A ribbed belt 57 mm wide drives the fan hub on a diesel engine, and a swinging arm presses a pulley against the belt's smooth back to tension it. Taking the belt's centre plane as zero, two ball bearings 25 × 52 × 15 mm sit side by side from 15 mm behind it to 15 mm in front, and the arm's face is 43 mm behind; the pulley may be up to 200 mm across before it nears the crank pulley. Allow 1.5 kN of belt load on the pulley at a belt speed of 15 m/s, in open air, for 50 engines a year.

The belt's back is smooth, so the rim is a plain cylinder, 164 mm across and 70 mm wide. That gives the belt 6.5 mm of spare rim on each side and leaves 8 mm to the arm. At 15 m/s the pulley turns at about 1,750 rpm, so it is balanced.

It is sand-cast in iron. From the front a deep ring-shaped recess leaves a 14 mm web, a rim 12 to 14 mm thick and a hub. The recess's walls taper, so the pattern draws out in one direction.

The bearings lie centrally under the belt, so each takes half of the 1.5 kN and neither is tilted. Their seat is 51.98 mm, a light press. They go in from the front against a shoulder, and a circlip in a 55 mm groove closes them in. Rim and seat are cut in one chucking, which keeps the belt running true.

CAD program (OpenSCAD, mm):

```openscad
// Belt idler. X runs forward from the pulley's back face, which lies 35 mm behind the belt's centre plane.

$fn = 180;

SEAT_FIT = 0.02;
IDLER_BEARING_D = 52;
IDLER_BEARING_WIDTH = 15;
CLIP_GROOVE = 55;  // DIN 472
CLIP_WIDTH = 2.15;
PULLEY_X = [1368, 1438];  // from the rear face of the engine's block; only the width is used here
PULLEY_W = PULLEY_X[1] - PULLEY_X[0];
BELT_IDLER_R = 82;
BELT_IDLER_HUB = 38;
eps = 0.01;

// Where the two bearings of a pulley begin and end: side by side under the middle of the belt.
first = PULLEY_W / 2 - IDLER_BEARING_WIDTH;
last = PULLEY_W / 2 + IDLER_BEARING_WIDTH;

// Revolves a profile of (radius, place along the axis) about the X axis.
module turned() {
    rotate([0, 90, 0]) rotate_extrude() children();
}

// A bore with a lead-in at its mouth.
module seat(mouth, end, d, lead = 1) {
    r = d / 2;
    polygon([
        [0, end], [r, end], [r, mouth - lead], [r + lead, mouth],
        [r + lead, mouth + eps], [0, mouth + eps]
    ]);
}

// A tapered recess with rounded corners at its floor and sharp ones at its mouth.
module pulley_recess(r, hub) {
    mouth = PULLEY_W + 5;
    hull() {
        offset(r = 6) offset(delta = -6)
            polygon([[r - 12, mouth], [r - 14, 14], [hub + 2, 14], [hub, mouth]]);
        translate([hub, mouth]) square([r - 12 - hub, eps]);
    }
}

// A pulley whose bearings lie between a shoulder and a circlip.
module idle_pulley(r, hub) {
    bore = IDLER_BEARING_D / 2 - 4;
    turned() difference() {
        polygon([
            [bore, 0], [r - 1, 0], [r, 1],
            [r, PULLEY_W - 1], [r - 1, PULLEY_W], [bore, PULLEY_W]
        ]);
        pulley_recess(r, hub);
        seat(PULLEY_W, first, IDLER_BEARING_D - SEAT_FIT);
        translate([0, last]) square([CLIP_GROOVE / 2, CLIP_WIDTH]);
    }
}

idle_pulley(BELT_IDLER_R, BELT_IDLER_HUB);
```
